- Carries the clamp force of a terminal screw past a moving cage and down to a fixed brass strip.
- Datum: the strip's front face, on the screw's axis.
- Strip: 7.6 mm wide.
- Cage: 8 mm long along the strip, 14 mm wide across it. It rises on the screw until its top is 12.55 mm above the datum.
- Screw: M5, 14 mm under a head of 9.5 mm diameter. Its tip must never touch the strip.
- A comb fork, 12 mm wide and 2 mm thick, may lie under the head. Its slot in the housing spans 12.6 to 16.6 mm above the datum.
- Housing guides: 11.9 mm apart across the strip.
- A socket stands 6.1 mm from the axis, along the strip.
- Force: 2,000 N at rated torque, 3,500 N at worst.
- 400,000 a year.

The force has to go round the cage, so the part is a bridge with two legs, folded from 1.5 mm steel in a progressive die. It is case-hardened and zinc plated.

Height is pinned from both sides. It must exceed the 14 mm screw, and a 2 mm fork on top must stay within the slot's 16.6 mm. At 14.6 mm the tip stays 0.6 mm clear and the fork just fits. The rising cage passes 0.55 mm below the top.

The legs stand 8.6 mm apart inside, 0.3 mm clear of the cage at each end. The head bears up to 3.5 mm from the axis; 1,000 N x 1.55 mm / 4.1 mm³ puts 380 MPa in each bend. The top is weakest across the screw's hole, where the same moment meets 5.7 mm of width, or 2.14 mm³: 725 MPa, and 1,270 MPa at the worst torque. The steel's soft core yields below that, so unless friction at the feet takes up enough of the moment, the top sags toward the cage. This is to be tested at the worst torque before the die is made. Each foot bears on 7.6 x 1.5 mm of strip: 1,000 N gives 88 MPa, and the worst torque 154 MPa.

The 11 mm width leaves 0.45 mm to each guide.

The part in FreeCAD (millimetres):

```python
"""Saddle. Stands on the strip astride the cage. The screw clamps head, fork, saddle, strip, wire and cage floor in one stack."""

import FreeCAD as App
import Part
from FreeCAD import Vector

FORK_Y = 40.3
STRIP_Y = 23.3
STRIP_T = 2.4
STRIP_FACE = STRIP_Y + STRIP_T
SADDLE_T, SADDLE_R, SADDLE_W, SADDLE_L, SADDLE_HOLE = 1.5, 0.8, 11, 11.6, 5.3
SADDLE_H = FORK_Y - STRIP_FACE                             # more than the screw's length, so its tip never bears


def block(half, height, radius):
    """A block from z = -half to half, its two upper edges along x rounded."""
    box = Part.makeBox(SADDLE_W, height, 2 * half, Vector(-SADDLE_W / 2, 0, -half))
    edges = [e for e in box.Edges
             if e.CenterOfMass.y > height - 0.01 and abs(e.CenterOfMass.z) > half - 0.01]
    return box.makeFillet(radius, edges)


out, inn = SADDLE_L / 2, SADDLE_L / 2 - SADDLE_T
saddle = block(out, SADDLE_H, SADDLE_R + SADDLE_T).cut(block(inn, SADDLE_H - SADDLE_T, SADDLE_R))

# the corners of the feet
feet = [e for e in saddle.Edges
        if e.CenterOfMass.y < 0.01 and abs(e.CenterOfMass.x) > SADDLE_W / 2 - 0.01]
saddle = saddle.makeFillet(SADDLE_T / 2, feet)

saddle = saddle.cut(Part.makeCylinder(SADDLE_HOLE / 2, SADDLE_T, Vector(0, SADDLE_H - SADDLE_T, 0), Vector(0, 1, 0)))

result = saddle
Part.show(result)
```
